Design the case of a 15-tube bench heater; 3,000 a year. Millimetres, x forwards, y across, z up from the bench.

A 100 °C collar, 52 x 76 at z 76, centred on x -31, passes up through the top. Four 2.9 screws hang it from you at x -43 and -19, y ±45, seats at z 65.3, worst pull 74 N. Its flange seal fills z 71.8 to 73.8.

The lid (88 wide, x -66.3 to 3, rim z 76) turns on 3.4 stubs about x -70, z 75; ears at y ±28.8, stub ends ±30.7.

Floor posts end at (-55, ±46, 48) and (59, ±42, 32). The floor's socket panel, 60 wide, stands at x -72. Its switch (bezel 21 x 15 at y 11, z 15.5) and 24 V jack (y -18, z 17, for a plug 10.6 across) are reached from behind.

A seated user reads the 83 x 57 x 0.25 keypad film. Its board lies 11 behind, holes 8 (y ±39) and 50 (y ±23) below the film's top edge. A 13.5 x 69 x 0.5 pane is glued under the film's 10.5 x 66 window, centred 16 below that edge; the 10 mm keys lie 31 (y -26 and -8) and 46 (y -8) below it. Spills must drain outside.

The case carries everything and has a recess, bearings and many bosses, so it is one injection moulding in flame-retardant PC-ABS, with 2.2 mm walls and 1° draft.

The lid's recess has its floor at z 76, which puts the underside at 73.8 for the seal. A 3 mm rim surrounds the collar with 0.25 mm of air. Spills leave through a 58 mm wide hinge notch, whose floor at z 71.3 lies 1.9 mm below the bearings. They then run down the rear wall, and would run straight over the 53 mm wide port with the switch and the live 24 V jack. A gutter along the port's top edge catches them there. It stands 4 mm out from the wall, past the rocker. A plain lip would drip onto the plug, whose top lies 1.2 mm below that edge, so the gutter's floor falls 1 mm from the middle to both open ends, which lie 2.6 mm outside the plug. Its outer edge is level, 2 mm above those ends, and leaves the wall above z 26.4 free for the rating label. The upper mould half forms the gutter, and the lower one, which fills the port, its underside; for that the gutter is 52 mm wide and ends 0.2 mm inside the port's sides. Each bearing is a saddle open upwards and a roof open downwards, so the two mould halves form it without slides.

The front slopes at 31°, to face a seated user and turn part of a key's push downwards. The film lies flush in a recess, over one common opening under the keys. Bosses of 6 mm meet collar and posts. The board's pilots stand square to the slope, where no mould half pulls, so they are drilled.

The model, in FreeCAD:

```python
"""Housing. The board's pilot holes are drilled, since no slide leans with the slope"""

import FreeCAD as App
import Part
from FreeCAD import Vector
from math import radians, sqrt, tan

REAR, FRONT, WIDTH, RIM_Z, DECK_Z = -75, 76, 110, 4, 79.5
REAR_R, FRONT_R, BOW_R = 22, 17, 260
SLOPE, BROW_X, BROW_R = 31, 11.5, 24
BEVEL_W, BEVEL_H, BLEND = 4, 2.6, 1
WALL, DRAFT, FINE_DRAFT = 2.2, 1, 0.5
TAPER = tan(radians(FINE_DRAFT))
TRAY_REAR, TRAY_FRONT, TRAY_W, TRAY_Z, TRAY_RADII, TRAY_EDGE = -67.4, 3.5, 90, 76, (15, 7), 1.2
CURB_W, CURB_H, CURB_PLAY = 1.5, 3, 0.4
RIB_X, RIB_T, RIB_PLAY = -4.6, 1.4, 0.5
PORT_W, PORT_Z, PORT_R = 53, 23.5, 3
# The gutter's outer edge is level: its height over the port, and its rise over the open ends of the floor
GUTTER_W, GUTTER_OUT, GUTTER_T, GUTTER_H, GUTTER_RISE, GUTTER_FALL = 52, 4, 1.2, 2.9, 2, 1
BOSS_D = 6
PILOT_D = 2.4
LID_W = 88
LID_WALL = 1.8
LID_PLAY = 0.2
HINGE_X, HINGE_Z, NOTCH_W, NOTCH_DROP, NOTCH_FRONT = -70, 75, 58, 3.7, -64.5
SOCKET_D = 3.6
SADDLE_L, RAMP_DEPTH, RAMP_FROM, RAMP_OVER = 0.8, 0.7, 2.2, 0.2
ROOF_L, CORE_RUN, SHUT_DRAFT = 2, 35, 3
EAR_Y = NOTCH_W / 2 - LID_PLAY
SILL_X = REAR + (HINGE_Z - NOTCH_DROP - RIM_Z) * tan(radians(DRAFT))
BLOCK_X = -31
BLOCK_L = 47
BLOCK_W = 71
BLOCK_PLAY, COLLAR_WALL = 0.35, 2
COLLAR_L, COLLAR_W = (size + 2 * (BLOCK_PLAY + COLLAR_WALL) for size in (BLOCK_L, BLOCK_W))
COLLAR_GRID = (24, 90, 2, 2)
CUP_DEPTH = 6.5
DECK_SEAL_GAP = 2
FLANGE_Z = TRAY_Z - WALL - DECK_SEAL_GAP
OVERLAY_FROM, OVERLAY_L, OVERLAY_W, OVERLAY_BOW, OVERLAY_RADII = 10, 57, 83, 190, (0.5, 8)
OVERLAY_T, ADHESIVE_T, OVERLAY_PLAY = 0.254, 0.05, 0.25  # 10 mil film, the thinnest that the shop forms
RECESS = OVERLAY_T + ADHESIVE_T
WINDOW_X = 16
WINDOW_L = 10.5
WINDOW_W = 66
PANE_LAP, PANE_T, PANE_PLAY, LEDGE = 1.5, 0.5, 0.7, 1.3
KEY_RISE = 0.3
KEY_BAYS = [(32.5, -17, 16, 42, 5), (39.5, -8, 30, 22, 5)]
SWITCH_H = 11
KEY_GAP = 0.1
BOARD_HOLES = [(8, -39), (8, 39), (50, -23), (50, 23)]  # all under the overlay
BOARD_BOSS = 4.4
BOARD_PILOT = 1.7
BOARD_DRILLED = 6.5
BOARD_DEPTH = SWITCH_H + KEY_GAP + OVERLAY_T - KEY_RISE
POSTS = [(x, side * y, top) for x, y, top in ((-55, 46, 48), (59, 42, 32)) for side in (-1, 1)]
PANEL = App.Placement(Vector(BROW_X, 0, DECK_Z), App.Rotation(Vector(0, 1, 0), SLOPE)) * App.Placement(
    Vector(OVERLAY_FROM, 0, 0), App.Rotation()
)


def grid(dx, dy, nx, ny, x=0):
    return [(x + dx * (i - (nx - 1) / 2), dy * (j - (ny - 1) / 2)) for i in range(nx) for j in range(ny)]


def outline(rear, front, width, radii, bow=None, inset=0, z=0):
    """Plan with one corner radius at the rear and another at the front, which may be bowed."""
    rear, front, half = rear + inset, front - inset, width / 2 - inset
    r, s = radii[0] - inset, radii[1] - inset
    # Centre of the front corner, and the direction from there to its end on the front
    if bow:
        bow_r = bow - inset
        reach = sqrt((bow_r - s) ** 2 - (half - s) ** 2)
        x = front - bow_r + reach
        end = Vector(reach, half - s, 0) / (bow_r - s)
    else:
        x = front - s
        end = Vector(1, 0, 0)
    middle = end + Vector(0, 1, 0)
    middle.normalize()
    k = r * (1 - sqrt(0.5))

    def pair(px, py):
        return Vector(px, py, z), Vector(px, -py, z)

    a, a2 = pair(rear + r, half)
    b, b2 = pair(x, half)
    c, c2 = pair(x + s * middle.x, half - s + s * middle.y)
    d, d2 = pair(x + s * end.x, half - s + s * end.y)
    m, m2 = pair(rear + k, half - k)
    n, n2 = pair(rear, half - r)
    curves = [
        Part.LineSegment(n, n2),
        Part.Arc(n2, m2, a2),
        Part.LineSegment(a2, b2),
        Part.Arc(b2, c2, d2),
        Part.Arc(d2, Vector(front, 0, z), d) if bow else Part.LineSegment(d2, d),
        Part.Arc(d, c, b),
        Part.LineSegment(b, a),
        Part.Arc(a, m, n),
    ]
    return Part.Wire([curve.toShape() for curve in curves])


def rounded(length, width, radius, x=0):
    """Plan of a rectangle with rounded corners, for outline."""
    return (x - length / 2, x + length / 2, width, (radius, radius))


def tapered(plan, z, height, draft, inset=0):
    """Prism on a plan, which narrows upward by the draft."""
    shrink = height * tan(radians(draft))
    low = outline(*plan, inset=inset, z=z)
    high = outline(*plan, inset=inset + shrink, z=z + height)
    return Part.makeLoft([low, high], True, True)


def tapered_box(rear, front, width, z, height, draft):
    """Box with sharp corners, which narrows upward by the draft."""
    sections = []
    for rise, inset in ((0, 0), (height, height * tan(radians(draft)))):
        x0, x1, half = rear + inset, front - inset, width / 2 - inset
        corners = [(x0, -half), (x1, -half), (x1, half), (x0, half), (x0, -half)]
        sections.append(Part.makePolygon([Vector(x, y, z + rise) for x, y in corners]))
    return Part.makeLoft(sections, True, True)


def middle_normal(face):
    u0, u1, v0, v1 = face.ParameterRange
    return face.normalAt((u0 + u1) / 2, (v0 + v1) / 2)


def creases(solid):
    """The edges above a solid's underside at which two faces meet at an angle."""
    floor, faces = solid.BoundBox.ZMin, [(face, face.Edges) for face in solid.Faces]
    found = []
    for edge in solid.Edges:
        point = edge.valueAt((edge.FirstParameter + edge.LastParameter) / 2)
        if point.z < floor + 1:
            continue
        normals = [
            face.normalAt(*face.Surface.parameter(point))
            for face, edges in faces
            if any(edge.isSame(other) for other in edges)
        ]
        if len(normals) == 2 and normals[0].getAngle(normals[1]) > radians(10):
            found.append(edge)
    return found


FOOTPRINT = (REAR, FRONT, WIDTH, (REAR_R, FRONT_R), BOW_R)
TRAY = (TRAY_REAR, TRAY_FRONT, TRAY_W, TRAY_RADII)
OVERLAY = (0, OVERLAY_L, OVERLAY_W, OVERLAY_RADII, OVERLAY_BOW)


def wedge(inset):
    """The housing's solid form with the lid's tray and the hinge notch, inset from its skin."""
    body = tapered(FOOTPRINT, RIM_Z, DECK_Z - RIM_Z - inset, DRAFT, inset)
    above = Part.makeBox(200, 200, 100, Vector(-50, -100, -inset))
    body = body.cut(above.transformed(PANEL.toMatrix()))
    ridge = [edge for edge in body.Edges if edge.CenterOfMass.z > DECK_Z - inset - 0.01]
    body = body.makeFillet(BROW_R - inset, [max(ridge, key=lambda edge: edge.CenterOfMass.x)])

    # The bevel's width is measured on the first face of each edge, so the top faces lead
    top = [face for face in body.Faces if middle_normal(face).z > 0.5]
    others = [face for face in body.Faces if middle_normal(face).z <= 0.5]
    body = Part.Solid(Part.Shell(top + others))
    top = [face for face in body.Faces if middle_normal(face).z > 0.5]
    sides = [edge for face in body.Faces if abs(middle_normal(face).z) < 0.5 for edge in face.Edges]
    shrink = 1 - inset / 6
    rim = [edge for face in top for edge in face.Edges if any(edge.isSame(side) for side in sides)]
    body = body.makeChamfer(BEVEL_W * shrink, BEVEL_H * shrink, rim)
    body = body.makeFillet(BLEND, creases(body))

    body = body.cut(tapered(TRAY, TRAY_Z - inset, 2 * (DECK_Z - TRAY_Z), -DRAFT, -inset))
    if not inset:
        deck = [face for face in body.Faces if face.BoundBox.ZMin > DECK_Z - 0.01][0]
        inner = [wire for wire in deck.Wires if not wire.isSame(deck.OuterWire)]
        body = body.makeFillet(TRAY_EDGE, inner[0].Edges)

    front = NOTCH_FRONT + inset
    floor = HINGE_Z - NOTCH_DROP - inset
    body = body.cut(tapered_box(front - 20, front, NOTCH_W + 2 * inset, floor, 12, -FINE_DRAFT))
    if not inset:
        sill = Vector(SILL_X, 0, HINGE_Z - NOTCH_DROP)
        body = body.makeFillet(TRAY_EDGE, [min(body.Edges, key=lambda edge: (edge.CenterOfMass - sill).Length)])
    return body


def port():
    """The notch in the rear wall, in front of switch and jack."""
    x, low = REAR - 2 * WALL, PORT_W / 2
    high = low - (PORT_Z - RIM_Z) * tan(radians(DRAFT))
    corners = [(-low, RIM_Z), (low, RIM_Z), (high, PORT_Z), (-high, PORT_Z), (-low, RIM_Z)]
    notch = Part.Face(Part.makePolygon([Vector(x, y, z) for y, z in corners])).extrude(Vector(4 * WALL, 0, 0))
    upper = [
        edge
        for edge in notch.Edges
        if edge.CenterOfMass.z > PORT_Z - 0.01 and abs(edge.CenterOfMass.x - REAR) < 0.01
    ]
    return notch.makeFillet(PORT_R, upper)


def gutter():
    """Leads spills on the rear wall past the plug; the port, cut afterwards, shapes its underside.
    It ends inside the port's sides, so that no wall lies under it and the lower mould half comes free."""
    low, lean = PORT_Z - PORT_R, tan(radians(DRAFT))
    rear = REAR + (low - RIM_Z) * lean - GUTTER_OUT
    block = tapered_box(rear, REAR + WALL / 2, GUTTER_W, low, PORT_R + GUTTER_H, DRAFT)

    # The channel falls from the middle to both ends
    lip, front = rear + GUTTER_T, REAR + WALL
    floor = PORT_Z + GUTTER_H - GUTTER_RISE + GUTTER_FALL
    top = floor + 2 * GUTTER_H
    corners = [(lip, floor), (front, floor), (front, top), (lip - (top - floor) * lean, top), (lip, floor)]
    section = Part.Face(Part.makePolygon([Vector(x, 0, z) for x, z in corners]))
    channel = section.extrude(Vector(0, GUTTER_W / 2, -GUTTER_FALL))
    return block.cut([channel, channel.mirror(Vector(0, 0, 0), Vector(0, 1, 0))])


def bearings(way):
    """Each stub axle lies in a saddle under a lead-in ramp (1), and behind that under a roof (-1).
    Both are drafted and run out toward their mould halves."""
    shut, lean = NOTCH_W / 2 + SADDLE_L, tan(radians(SHUT_DRAFT))
    low, high = ((shut + z * lean, z) for z in (-NOTCH_DROP - 2 * WALL, RAMP_FROM))
    if way > 0:
        run = DECK_Z - HINGE_Z + RAMP_OVER
        section = [low, high, (shut + RAMP_DEPTH, run), (EAR_Y, run), (EAR_Y, low[1])]
    else:
        run = -CORE_RUN
        section = [low, high, (shut + ROOF_L, RAMP_FROM), (shut + ROOF_L - run * TAPER, run), (low[0] + run * TAPER, run)]
    points = [Vector(HINGE_X - SOCKET_D, y, HINGE_Z + z) for y, z in section + section[:1]]
    block = Part.Face(Part.makePolygon(points)).extrude(Vector(2 * SOCKET_D, 0, 0))

    wide = SOCKET_D / 2 + abs(run) * TAPER
    sides = [(SOCKET_D / 2, 0), (wide, run), (-wide, run), (-SOCKET_D / 2, 0)]
    sides = [Vector(HINGE_X + x, -NOTCH_W, HINGE_Z + z) for x, z in sides]
    bottom = Vector(HINGE_X, -NOTCH_W, HINGE_Z - way * SOCKET_D / 2)
    edges = [Part.LineSegment(one, other).toShape() for one, other in zip(sides, sides[1:])]
    edges.append(Part.Arc(sides[3], bottom, sides[0]).toShape())
    slot = Part.Face(Part.Wire(edges)).extrude(Vector(0, 2 * NOTCH_W, 0))

    bearing = block.common(slot)
    return [bearing, bearing.mirror(Vector(0, 0, 0), Vector(0, 1, 0))]


def on_panel(wire):
    """Face in the panel's frame."""
    return Part.Face(wire).transformed(PANEL.toMatrix())


def moulded_housing():
    # Bosses for the collar and the base
    bosses = [(x, y, FLANGE_Z - CUP_DEPTH) for x, y in grid(*COLLAR_GRID, x=BLOCK_X)] + POSTS
    solid, hollow = [], []
    for x, y, z in bosses:
        ceiling = min(TRAY_Z, DECK_Z - (x + PILOT_D - BROW_X) * tan(radians(SLOPE))) - WALL
        solid.append(Part.makeCone(BOSS_D / 2, BOSS_D / 2 + 30 * TAPER, 30, Vector(x, y, z)))
        hollow.append(Part.makeCone(PILOT_D / 2, PILOT_D / 2 - (ceiling - z) * TAPER, ceiling - z, Vector(x, y, z)))
    # Bosses for the control board: upright on their uphill side
    run = BOARD_DEPTH * tan(radians(SLOPE + DRAFT))
    for x, y in BOARD_HOLES:
        sections = []
        for depth, shift, grow in ((BOARD_DEPTH, 0, 0), (0, run, 2 * BOARD_DEPTH * TAPER * 1.5)):
            plan = rounded(BOARD_BOSS + shift, BOARD_BOSS + grow, 1, x - shift / 2)
            sections.append(outline(*plan, z=-depth).translated(Vector(0, y, 0)))
        solid.append(Part.makeLoft(sections, True, True).transformed(PANEL.toMatrix()))
    room = wedge(WALL).cut(solid).multiFuse(hollow).removeSplitter()

    housing = wedge(0).cut(room).fuse(gutter()).cut(port())

    # Curb round the collar against spills, with two ribs that steady the shut lid
    opening = (COLLAR_L + 2 * CURB_PLAY, COLLAR_W + 2 * CURB_PLAY)
    plan = rounded(opening[0] + 2 * CURB_W, opening[1] + 2 * CURB_W, 2 * CURB_W, BLOCK_X)
    curb = tapered(plan, TRAY_Z, CURB_H, DRAFT)
    curb = curb.makeFillet(CURB_W / 3, [edge for edge in curb.Edges if edge.CenterOfMass.z > TRAY_Z + CURB_H - 0.01])
    housing = housing.fuse(curb).removeSplitter()

    rib_w = LID_W - 2 * (LID_WALL + RIB_PLAY)
    rib = tapered_box(RIB_X - RIB_T, RIB_X, rib_w, TRAY_Z, CURB_H - CURB_W / 2, 3 * DRAFT)
    housing = housing.fuse(rib).removeSplitter()

    housing = housing.cut(tapered(rounded(*opening, CURB_W, BLOCK_X), TRAY_Z - WALL, WALL + CURB_H, FINE_DRAFT))
    housing = housing.cut(bearings(1) + bearings(-1))

    # Recesses for the overlay and, on a ledge, its pane; openings under window and keys
    pane = rounded(*(size + 2 * (PANE_LAP + PANE_PLAY) for size in (WINDOW_L, WINDOW_W)), 1, WINDOW_X)
    recesses = [
        on_panel(outline(*OVERLAY, inset=-OVERLAY_PLAY, z=-RECESS)),
        on_panel(outline(*pane, z=-RECESS - PANE_T)),
    ]
    housing = housing.cut([face.extrude(Vector(0, 0, WALL)) for face in recesses])

    window = rounded(*(size + 2 * (PANE_LAP - LEDGE) for size in (WINDOW_L, WINDOW_W)), 1, WINDOW_X)
    openings = [on_panel(outline(*window, z=-RECESS))]
    for x, y, length, width, radius in KEY_BAYS:
        bay = outline(*rounded(length, width, radius, x), z=-RECESS)
        openings.append(on_panel(bay.translated(Vector(0, y, 0))))
    for face in openings:
        housing = housing.cut(face.extrude(Vector(0, 0, -1.5 * WALL)))
    return housing.removeSplitter()


def point_of(diameter):
    """Length of a 118 degree drill's point."""
    return diameter / 2 / tan(radians(59))


def drilled(diameter, depth):
    """A blind hole down from z = 0, with the drill's point."""
    point = point_of(diameter)
    hole = Part.makeCylinder(diameter / 2, depth, Vector(0, 0, -depth))
    return hole.fuse(Part.makeCone(0, diameter / 2, point, Vector(0, 0, -depth - point)))


housing = moulded_housing()
for x, y in BOARD_HOLES:
    place = PANEL * App.Placement(Vector(x, y, -BOARD_DEPTH), App.Rotation(Vector(1, 0, 0), 180))
    housing = housing.cut(drilled(BOARD_PILOT, BOARD_DRILLED).transformed(place.toMatrix()))

result = housing
Part.show(result)
```
